An air-driven pump for etching acids has two air ports in the wall of an aluminium cylinder. This part joins a port to a flared PFA tube. Each pump takes two, 1200 a year.

- Port, measured from its flat face: G3/8 thread 12 mm deep, in a 15 mm hole 14.7 mm deep. In one port a 6 mm duct enters off-centre at the bottom, so the last 4 mm must stay open.
- Port face: 26 mm spot face, with an O-ring seat 20.3 mm across and 1.2 mm deep for 1.5 mm cord.
- Tube: 12 × 10 mm, flared to 13 mm inside.
- Tube nut: M18 × 1.5, 19 mm deep to its floor, 24 mm across. Its rim needs 1 mm of room for tightening.
- The port axes meet at 20°, 76 mm behind the faces. Fingers need 12 mm between the nuts.
- Air at 0.5 MPa, 0 to 40 °C, with fumes of hydrofluoric and sulphuric acid, peroxide and ammonia.

Both ends must hold 0.5 MPa in acid fumes, so I use PFA, which resists all four chemicals. The wall runs from 1.75 mm at the nose to 7.75 mm at the shoulder, too thick and uneven to mould well. I turn it from rod and mill a 22 mm hexagon for the spanner.

The stud reaches 10 mm into the port and leaves 4.7 mm open for the duct. A 2 mm neck behind the thread lets the 25 mm shoulder close on the port face, which squeezes the cord by 0.3 mm. Air on the O-ring seat pushes with at most 0.5 × π × 20.3² / 4 = 162 N. Over the neck's 94 mm² that is 1.7 MPa.

The nut starts 29 mm from the shoulder. There the axes have spread enough to leave about 13 mm between the nuts.

The 13 mm nose ends 47 mm out, one tube wall short of the nut's floor. Tightening nips the tube against the nose's chamfered tip.

The model, in OpenSCAD:

```openscad
// Air fitting.

$fn = 96;
eps = 0.01;

// M18 thread
thread_d = 18;
thread_drill = 16.5;
thread_l = 12;

// 3/8 pipe thread
stud_d = 16.66;
stud_drill = 15;
stud_l = 9.5;

EDGE = 0.5;
CHAMFER = 1;
RELIEF_W = 3;

nut_l = 22;
body_d = 21.5;
body_l = 28;
tube = 12;
wall = 1;
bore = 9.5;
flats = 22;
hex_d = 25;
neck_l = 2;
pilot_l = 0.5;

NUT_GAP = 1;
NUT_END = 3;
HEX_FROM = 6;
HEX_TO = 13;

// The nose stops one tube wall short of the nut's shoulder.
nose_end = body_l + NUT_GAP + nut_l - NUT_END - wall;
stud_end = -stud_l - pilot_l;

pilot_d = stud_drill - EDGE;
stud_outline = [
    [pilot_d, stud_end],
    [pilot_d, -stud_l],
    [stud_d, CHAMFER - stud_l],
    [stud_d, 0],
    [hex_d, 0]
];

nose_d = tube + CHAMFER;
shoulder = body_l + thread_l;
nose_outline = [
    [hex_d, HEX_TO],
    [body_d, HEX_TO],
    [body_d, body_l],
    [thread_d, body_l],
    [thread_d, shoulder - CHAMFER],
    [thread_drill - EDGE, shoulder],
    [nose_d, shoulder],
    [nose_d, nose_end - CHAMFER],
    [nose_d - 2 * CHAMFER, nose_end]
];

// Half section of a round piece, from [diameter, z] points.
module section(points) {
    polygon([for (p = points) [p[0] / 2, p[1]]]);
}

// Half section of a ring groove, open to the outside.
module recess(inner, outer, z, height) {
    translate([inner / 2, z])
        square([(outer - inner) / 2 + eps, height]);
}

// Cutters for the flats, open at the top.
module flats(across, z, height, count = 6) {
    for (i = [0 : count - 1])
        rotate(90 + i * 360 / count)
            translate([across / 2, -across, z])
                cube([across, 2 * across, height + eps]);
}

difference() {
    rotate_extrude()
        difference() {
            section(concat(
                [[bore, stud_end]],
                stud_outline,
                nose_outline,
                [[bore, nose_end]]
            ));
            recess(stud_drill - EDGE, stud_d, -neck_l, neck_l);
            recess(thread_drill - EDGE, thread_d, body_l, RELIEF_W);
        }
    flats(flats, HEX_FROM, HEX_TO - HEX_FROM);
}
```
